The operator's controls on a transfer cart must sit back from its side, where passing loads can't easily strike them. This part carries them in a 428 x 186 mm window in a 2 mm side panel. From the window's centre, six M6 nuts are set in the panel at 0 and 215 mm each way across, 102 mm above and below. The devices are a touchscreen of 177 x 127 mm (cut-out 150 x 100, M4 screws at 164 x 114), a 40 mm battery meter, four 22 mm devices with bezels up to 38 mm, and a battery switch with a 12 mm stem and two M4 screws 34 mm apart. The 22 mm devices reach up to 47 mm behind their mounting face. The switch reaches 70 mm behind it, with its terminals 10 mm higher than the stem, and its knob 42 mm in front. A control box stands 135 mm behind the panel's face, from 120 mm right of the window's centre onward, and cables need 25 mm before it. The lip of a shelf runs 125 mm behind the panel's face, and reaches up to 50 mm below the window's centre. Drips may reach the panel. Build 100 a year.

Depth is the main choice. Only 22 mm devices stand before the control box. They need 47 mm and the cables 25 mm of the 135 mm, which lets the mounting face go back 63 mm. The switch stands left of the box and needs 70 mm of the 125 mm before the shelf's lip, while its cables leave above the lip, so the mounting face can go back at most 55 mm. I set it 45 mm behind the side panel's face, which puts the switch's knob 3 mm behind that face and leaves 10 mm between the switch and the shelf's lip. At 35 mm the knob would stand 7 mm proud, where a passing load can strike it.

With its floor and its flange, each 1.5 mm thick, the tray is 48 mm deep.

A folded tray in 1.5 mm DC01 does this without tooling: laser-cut, bent with 1.5 mm inside radii and painted. The tray is 424 x 182 mm outside, 2 mm clear of the window all round for its bends. Its outward flange, 452 x 228 mm, covers the gap and has six 6.6 mm holes. The upper and lower flanges run the full width, with the side flanges between them, so the blank folds without overlaps.

The touchscreen sits on the left. The other six devices stand in two rows of three, 69 mm apart across and 70 mm apart in height, which leaves room for fingers. The 22 mm devices get 22.3 mm holes and the stem 14 mm.

The model, in build123d:

```python
"""Control recess.

x and y run to the right and up from the window's centre, as one faces the panel. z = 0 is the back of the tray's floor, and the side panel's
face lies at z = RECESS_DEEP - THIN_T, under the flange.
"""

from build123d import *

CLEAR = {3: 3.4, 4: 4.5, 5: 5.5, 6: 6.6, 8: 9, 10: 11, 12: 13.5}  # clearance holes by thread
THIN_T, THIN_R, FOLD_GAP = 1.5, 1.5, 0.3
RECESS, RECESS_FLANGE, RECESS_DEEP, RECESS_SCREWS = (424, 182), (452, 228), 48, (215, 102)  # the depth keeps the switch's knob behind the panel's face
SCREEN_AT = (-102, -2)
SCREEN_CUT = (150, 100)
SCREEN_SCREWS = (164, 114)
CONTROL_XS, CONTROL_YS = (30, 99, 168), (27, -43)
METER_AT, DIAL_AT, LAMP_AT = ((x, CONTROL_YS[0]) for x in CONTROL_XS)
DISCONNECT_AT, KEY_AT, SELECTOR_AT = ((x, CONTROL_YS[1]) for x in CONTROL_XS)
BUTTON_D, METER_D, PANEL_PLAY, STEM_D, DISCONNECT_SCREWS = 22, 40, 0.3, 12, 34  # 22 mm devices to IEC 60947-5-1
LOW = (Align.CENTER, Align.CENTER, Align.MIN)
BOTH = (1, -1)


def grid(across, along, at=(0, 0)):
    """The corners of a rectangle, or the ends of a line if one size is 0."""
    return list(dict.fromkeys((at[0] + i * across / 2, at[1] + j * along / 2) for i in BOTH for j in BOTH))


RECESS_HOLES = [(i * RECESS_SCREWS[0], j * RECESS_SCREWS[1]) for i in (-1, 0, 1) for j in BOTH]


def bend_section(plane, centre, radius, thick, quadrant):
    """A quarter turn of sheet round a centre; the quadrant is given by two signs."""
    with BuildSketch(plane) as section:
        with Locations(centre):
            Circle(radius + thick)
            Circle(radius, mode=Mode.SUBTRACT)
            Rectangle(2 * (radius + thick), 2 * (radius + thick), align=[Align.MIN if s > 0 else Align.MAX for s in quadrant], mode=Mode.INTERSECT)
    return section.sketch


def strip_section(plane, u0, u1, v0, v1):
    with BuildSketch(plane) as section:
        with Locations((u0, v0)):
            Rectangle(u1 - u0, v1 - v0, align=(Align.MIN, Align.MIN))
    return section.sketch


def folded_wall(way, reach, root, length, height, thick, radius, lip=None):
    """A wall folded up from a floor on z = 0, with its outer face at reach along way.

    root is the length of its bend; lip is (reach, length) of a flange that is turned outward.
    """
    plane = Plane(origin=(0, 0, 0), x_dir=(*way, 0), z_dir=(way[1], -way[0], 0))
    outer = radius + thick
    with BuildPart() as wall:
        extrude(bend_section(plane, (reach - outer, outer), radius, thick, (1, -1)), root / 2, both=True)
        extrude(strip_section(plane, reach - thick, reach, outer, height - outer if lip else height), length / 2, both=True)
        if lip:
            extrude(bend_section(plane, (reach + radius, height - outer), radius, thick, (-1, 1)), length / 2, both=True)
            extrude(strip_section(plane, reach + radius, lip[0], height - thick, height), lip[1] / 2, both=True)
    return wall.part


def folded_tray(size, heights, thick, radius, lips=(None, None)):
    """A floor with four walls; heights and lips are those of the walls across x and across y."""
    floor = [s - 2 * (radius + thick) for s in size]
    with BuildPart() as tray:
        Box(*floor, thick, align=LOW)
        for k, way in ((0, (1, 0)), (0, (-1, 0)), (1, (0, 1)), (1, (0, -1))):
            add(folded_wall(way, size[k] / 2, floor[1 - k], size[1 - k] - 2 * (thick + FOLD_GAP), heights[k], thick, radius, lips[k]))
    return tray.part


def flanged_tray(size, flange, deep):
    """A recess whose upper and lower flanges run the full width, with the side flanges between them."""
    lips = (flange[0] / 2, size[1] + 2 * (THIN_R - FOLD_GAP)), (flange[1] / 2, flange[0])
    return folded_tray(size, (deep, deep), THIN_T, THIN_R, lips)


with BuildPart() as recess:
    add(flanged_tray(RECESS, RECESS_FLANGE, RECESS_DEEP))
    with BuildSketch():
        with Locations(SCREEN_AT):
            Rectangle(*SCREEN_CUT)
        with Locations(*grid(*SCREEN_SCREWS, SCREEN_AT), *grid(0, DISCONNECT_SCREWS, DISCONNECT_AT)):
            Circle(CLEAR[4] / 2)
        with Locations(METER_AT):
            Circle((METER_D + PANEL_PLAY) / 2)
        with Locations(DIAL_AT, LAMP_AT, KEY_AT, SELECTOR_AT):
            Circle((BUTTON_D + PANEL_PLAY) / 2)
        with Locations(DISCONNECT_AT):
            Circle(STEM_D / 2 + 1)
        with Locations(*RECESS_HOLES):
            Circle(CLEAR[6] / 2)
    extrude(amount=RECESS_DEEP, mode=Mode.SUBTRACT)

result = recess.part
```
